Design the clockwise propeller of a 5 inch racing quadcopter, which uses two of them, so 1,200 are needed a year. One stands on a front motor and the other hangs under a rear one, so either face of the hub may meet the seat; both turn clockwise seen from above, and lift. It sits on an M5 motor shaft, clamped between the motor's 11 mm seat and a flanged nut 10 mm across, with 13 mm of shaft for hub and nut together, and must give 16 N at 30,000 rpm from 0.19 N m. Blades strike gates and floors, and the tips may reach 65 mm from the axis.

Blades that hit gates should bend before they shatter, so I mould the propeller in polycarbonate. Three blades reach 64.5 mm, using almost the whole radius, because a larger disc needs less torque for the same thrust.

Full speed settles the root. About 1.1 g of blade centred 28 mm out pulls with 0.0011 x 0.028 x 3,142² = 304 N. Over some 25 mm² that is 12 MPa. A third of the thrust, acting about 39 mm from the hub, adds roughly 17 MPa in bending. The total is about half of yield, and a 0.8 mm fillet eases the corner at the hub.

From there the blade thins, from 3 mm at 10 mm radius to 1.1 mm at the tip, since outer mass costs most pull. The section has a round nose and a 0.3 mm tail that the mould can still fill. The hub is 12.6 mm across and 6.5 mm high, which leaves 6.5 mm of shaft for the nut. Its bore is 5.1 mm, chamfered at both ends. Thrust at the given torque is to be tested.

The part in build123d (millimetres):

```python
"""Propeller CW."""

from math import radians, tan
from build123d import *

LEAD_IN = 0.4
HUB_D, HUB_H, HUB_BORE, HUB_DRAFT = 12.6, 6.5, 5.1, 0.6
BLADE = [  # radius, leading edge, trailing edge, rise between them, height of the middle, thickness, camber
    (3.5, 4.0, -4.0, 1.2, 3.15, 4.2, 0.0),
    (10, 5.6, -5.1, 3.8, 3.05, 3.0, 0.25),
    (17, 7.2, -6.2, 5.3, 3.1, 2.2, 0.55),
    (25, 8.2, -6.3, 5.5, 3.2, 1.75, 0.7),
    (34, 8.2, -5.4, 4.9, 3.3, 1.55, 0.7),
    (43, 7.3, -4.1, 3.8, 3.4, 1.4, 0.6),
    (52, 5.6, -3.0, 2.4, 3.6, 1.3, 0.4),
    (59, 3.7, -2.3, 1.5, 3.7, 1.2, 0.2),
    (64.5, 0.9, -1.8, 0.6, 3.8, 1.1, 0.0)]  # the outer third is as thin as the mould fills
AEROFOIL = [(0, 0, 0), (0, 0, 0.55), (0.3, 1.5, 1.15), (0.7, 1.7, 1.3), (1, 0, 0.95), (1, 0, 0)]  # Bezier poles from the 0.3 tail to the round nose: shares of chord, camber and thickness
ROOT_BLEND = 0.8
ON_BASE = (Align.CENTER, Align.CENTER, Align.MIN)


def mouth(d):
    """The lead-in of a bore that runs along +z from the origin."""
    return Solid.make_cone(d / 2 + LEAD_IN, d / 2 - LEAD_IN, 2 * LEAD_IN)


def blade_line(station, side):
    """Poles of a blade's upper (1), lower (-1) or middle (0) line."""
    radius, lead, trail, rise, height, thick, camber = station
    return [(radius, trail + t * (lead - trail), height + (t - 0.5) * rise + bow * camber + side * full * thick / 2) for t, bow, full in AEROFOIL]


def blade_section(station):
    with BuildLine() as section:
        Bezier(*blade_line(station, 1))
        Bezier(*blade_line(station, -1)[::-1])
    return Face(section.wire())


def make_propeller_ccw():
    with BuildPart() as blade:
        loft([blade_section(station) for station in BLADE])
    with BuildPart() as propeller:
        Cone(HUB_D / 2, HUB_D / 2 - HUB_H * tan(radians(HUB_DRAFT)), HUB_H, align=ON_BASE, rotation=(0, 0, 60))
        with PolarLocations(0, 3):
            add(blade.part)
        fillet([edge for wire in propeller.faces().filter_by(GeomType.CONE)[0].inner_wires() for edge in wire.edges()], ROOT_BLEND)
        Hole(HUB_BORE / 2)
        with Locations(Pos(0, 0, 0), Pos(0, 0, HUB_H) * Rot(180, 0, 0)):
            add(mouth(HUB_BORE), mode=Mode.SUBTRACT)
    return propeller.part


with BuildPart() as propeller:
    add(make_propeller_ccw())
    mirror(about=Plane.XZ, mode=Mode.REPLACE)

result = propeller.part
```
